Three lens cells stand face to face in the barrel of a microscope objective. This one carries the small biconcave lens in the middle, which has to sit well forward, inside the cell ahead. All positions are in mm from the mounting shoulder, positive towards the specimen.

- Bore: 16.000, gauged. Lens axis within about 0.01 of it.
- Cell ahead: bears at 14.6. It is 11.6 wide inside up to 23.4, and its lens bulges back to 23.17.
- Cell behind: bears at 7.8, with a 12.6 nose reaching to 11.3.
- Lens: 7.98 across, 4.5 thick at the rim, with a flat land outside 7.2 on each face; front land at 21.3; glued in from the rear.
- Light: 6.5 across at the lens, widening by about 0.3 per mm ahead of it.
- The stack is clamped lengthwise; the glass must carry none of it.
- Dark inside; 5 to 40 °C; 50,000 a year.

The lens's front land sits 6.7 mm ahead of the face that locates the cell, so the shape is a short guiding body with a long nose. The nose is 11.2 mm across and 7.5 mm long. It clears the cell ahead by 0.2 mm a side and stops about 1 mm short of the next lens.

At the rear, a room 13 mm wide and 5.5 mm deep takes the other cell's nose, with 2 mm to spare at its end. Only the body's faces touch the neighbours, so the clamp force bypasses the glass.

The lens's flat land bears on a 0.8 mm lip with a 7 mm opening. The 8 mm seat is 3 mm long to support the thick rim, with a cone behind it for lead-in and glue.

It is turned in C360 brass and blackened. After gluing it is held by the nose and finish-turned about the lens to 15.992 mm, leaving 0.008 mm of play.

The part in CadQuery (millimetres):

```python
"""Middle cell. Z runs along the axis towards the specimen, from the cell's rear face, which lies 7.8 ahead of the mounting shoulder."""

import cadquery as cq

EDGE = 0.2  # broken edges
BORE_D = 16
CELL_D, CELL_L = BORE_D - 0.008, 6.8  # turned to 0.005 to 0.01 under the gauged bore, and long enough not to wedge in it
CELL_CHAMFER = 0.3  # leads the body into the bore
MIDDLE_CELL = dict(nose=7.5, nose_d=11.2, well_d=9.4, seat_d=8, land=3, aperture=7, lip=0.8, room=(13, 5.5))


def turned(profile):
    """The solid between a profile of (diameter, z) and the axis."""
    points = [(0, profile[0][1]), *[(d / 2, z) for d, z in profile], (0, profile[-1][1])]
    return cq.Workplane("XZ").polyline(points).close().revolve(360, (0, 0, 0), (0, 1, 0))


def cell_outside(nose, nose_d, **_):
    """A body that slides in the barrel's bore, and a nose that reaches into the next piece."""
    face_d = CELL_D - 2 * CELL_CHAMFER
    return [(face_d, 0), (CELL_D, CELL_CHAMFER), (CELL_D, CELL_L - CELL_CHAMFER), (face_d, CELL_L),
            (nose_d, CELL_L), (nose_d, CELL_L + nose - EDGE), (nose_d - 2 * EDGE, CELL_L + nose)]


def cell_inside(nose, well_d, seat_d, land, aperture, lip, room, **_):
    """The lens goes in from the rear, up to the lip. A cone leads it on to a short land, and is the glue well round its rim.
    The room (diameter, depth) takes the nose of the cell behind."""
    seat, mouth_d = CELL_L + nose - lip, room[0]
    return [(mouth_d + 2 * EDGE, 0), (mouth_d, EDGE), room, (well_d, room[1]),
            (well_d, seat - land - (well_d - seat_d) / 2),
            (seat_d, seat - land), (seat_d, seat), (aperture, seat), (aperture, CELL_L + nose)]


sizes = MIDDLE_CELL

result = turned(cell_outside(**sizes)).cut(turned(cell_inside(**sizes)))
```
